A case is screwed up under a desk top by four screws with a 2.9 mm thread, but its rim holds the screwed panel 3 mm away from the desk, and tightening would bend that panel. Something must fill the gap around each screw, whose axis is the datum, and must also keep the screw from dropping out of its 3.3 mm clearance hole while the buyer lifts the case overhead. It is hidden once fitted, stays dry, and is needed 8,000 times a year.

I use a plain disc cut from 3 mm MDF, which is just as thick as the gap, so the panel is clamped flat. At 14 mm across it is easy to hold between two fingers and spreads the clamping force over about 150 mm².

The bore is 2.7 mm, 0.2 mm less than the thread. The buyer pushes the screw up through the panel and winds the disc onto its point. The thread bites into the board, and since the disc can't pass the 3.3 mm hole, screw and disc hold each other in place without a clip or washer.

The laser cuts bore and outline from offcuts, so the material costs next to nothing. Nobody sees the disc, so it stays unpainted, which also keeps its thickness true.

The model, in CadQuery:

```python
"""Spacer."""

import cadquery as cq

T = 3
SPACER_D, SPACER_BORE = 14, 2.7      # fills the gap between top and desk; its bore grips the screw's thread

result = (
    cq.Workplane("XY")
    .circle(SPACER_D / 2)
    .circle(SPACER_BORE / 2)
    .extrude(T)
)
```
